Meal drops from a hand-fed tray through a spout and has to be led forward into the throat of an extruder. This piece is the spout's rear wall and floor, and it carries the tray. The datum is the underside of the tray, at the front face of the post that supports it. The post takes M6 bolts 25 and 70 mm below the datum, 18 mm to each side. The spout's side sheets are 60 mm apart inside. The throat's rear wall has its inner face 37 mm ahead of the post, and a notch in it whose floor is 157 mm down; the piece must pass over that and end inside the throat. The meal is damp. A hand may press on the tray's front edge, 126 mm ahead, with 200 N. There are 100 machines a year, with one each.

The wall has to lie flat on the post to carry the tray, and then turn forward as a slide. One strip of 2 mm DC01 does both with a single fold.

The upper part is upright and reaches 90 mm down. That takes in both rows of bolts and leaves 20 mm below the lower row, so the nuts sit clear of the bend. The hand's load is 200 N × 126 mm = 25 N m. Over the 45 mm between the rows it puts about 280 N on each bolt, which is why there are two rows.

From the fold the floor slopes at 60 degrees, steep enough for damp meal to keep sliding. It ends 40 mm ahead of the post, which is 3 mm inside the throat, and passes 2 to 3 mm above the notch's floor.

The strip is 60 mm wide, to fit between the side sheets and be welded to them. Laser cutting makes the 6.6 mm holes while it is flat; the brake folds it with a 2 mm inner radius.

The part in CadQuery (millimetres):

```python
"""Spout back. The origin is at the tray's underside, 20 mm ahead of the post's front face; x points forward, z up."""

from math import cos, radians, sin, tan
import cadquery as cq

SHEET = 2
MID = SHEET / 2
M6_HOLE = 6.6
FUNNEL_SLOPE = 60
TRAY_Z = 650
SPOUT_W, SPOUT_L = 64, 40
SPOUT_KINK = -90
SPOUT_REACH = 20
SPOUT_BOLTS = [(x, z) for z in (580, 625) for x in (-18, 18)]
SPOUT_BACK_LINE = [(MID - SPOUT_L / 2, 0), (MID - SPOUT_L / 2, SPOUT_KINK),
                   (SPOUT_REACH, SPOUT_KINK - (SPOUT_REACH + SPOUT_L / 2 - MID) * tan(radians(FUNNEL_SLOPE)))]

# Half the sheet's thickness, as (x, z) steps from the middle line to its inner side
top, kink, tip = SPOUT_BACK_LINE
kink_dz = MID * tan(radians((90 - FUNNEL_SLOPE) / 2))
tip_dx = MID * sin(radians(FUNNEL_SLOPE))
tip_dz = MID * cos(radians(FUNNEL_SLOPE))

inner_kink = (kink[0] + MID, kink[1] + kink_dz)
outer_kink = (kink[0] - MID, kink[1] - kink_dz)

wall = (
    cq.Workplane("XZ")
    .polyline([
        (top[0] - MID, top[1]),
        outer_kink,
        (tip[0] - tip_dx, tip[1] - tip_dz),
        (tip[0] + tip_dx, tip[1] + tip_dz),
        inner_kink,
        (top[0] + MID, top[1]),
    ])
    .close()
    .extrude(SPOUT_W / 2 - SHEET, both=True)
)

# The bend: inner radius SHEET, outer radius 2 * SHEET
wall = (
    wall.edges("|Y")
    .edges(cq.selectors.NearestToPointSelector((inner_kink[0], 0, inner_kink[1])))
    .fillet(SHEET)
)
wall = (
    wall.edges("|Y")
    .edges(cq.selectors.NearestToPointSelector((outer_kink[0], 0, outer_kink[1])))
    .fillet(2 * SHEET)
)

bolt_holes = (
    cq.Workplane("YZ", origin=(-SPOUT_L / 2, 0, 0))
    .pushPoints([(x, z - TRAY_Z) for x, z in SPOUT_BOLTS])
    .circle(M6_HOLE / 2)
    .extrude(2 * SHEET)
)

result = wall.cut(bolt_holes)
```
